The satellite's central tube, 1,188 mm inside and 3 mm thick, needs stiffening at two stations. At each one, seven radial struts of 30 mm diameter are welded to the outside of the tube. They hold the middles of the equipment panels, and each pushes or pulls with about 1 kN at 2 g sideways. Design the stiffener that keeps the tube round there.

At one station it also surrounds the propellant tank's mounting ring, 860 mm outside and 12 mm thick, and is welded to it. Four separate ribs take the tank's load along the axis. At the other station the middle stays open for the tank's gas pipe. We would like one design for both. It lives in vacuum, inside the body. Twelve a year.

The tube needs stiffness in its own cross-section, so a flat ring does the job: all its depth lies in the direction of the struts' loads. It is laser-cut from 3 mm 6061-T6 plate, which welds to the tube.

The outside is 1,187.8 mm, which leaves 0.1 mm all round in the tube. The bore is 860.2 mm, so the tank's ring drops in with the same gap for its weld. The open station can use that bore too, and one cut shape serves both.

This leaves a ring 163.8 mm deep. One strut's 1 kN bends it with about 0.24 x 1,000 N x 0.51 m = 122 N m. The section modulus is 3 x 163.8² / 6 = 13,400 mm³, so the stress is about 9 MPa. There are no holes or flanges, since the welds locate and hold everything.

CAD program (build123d, mm):

```python
"""Ring frame."""

from build123d import *

ON_BASE = (Align.CENTER, Align.CENTER, Align.MIN)
BARREL_D = 1194
BARREL_WALL = 3
THRUST_RING_THICK = 12
END_RING_D, TANK_RING = BARREL_D - 2 * BARREL_WALL - 0.2, (860, 690, THRUST_RING_THICK)
FRAME_THICK = 3


def drill(places, d, plane=Plane.XY):
    """Through holes square to the plane, in the part being built."""
    with Locations(plane), Locations(*places):
        Hole(d / 2)


def disc(outside, bore, thickness, *holes, half=False):
    with BuildPart() as piece:
        Cylinder(outside / 2, thickness, align=ON_BASE)
        if bore:
            Hole(bore / 2)
        for places, d in holes:
            drill(places, d)
        if half:
            split(bisect_by=Plane.XZ, keep=Keep.BOTTOM)
    return piece.part


result = disc(END_RING_D, TANK_RING[0] + 0.2, FRAME_THICK)
```
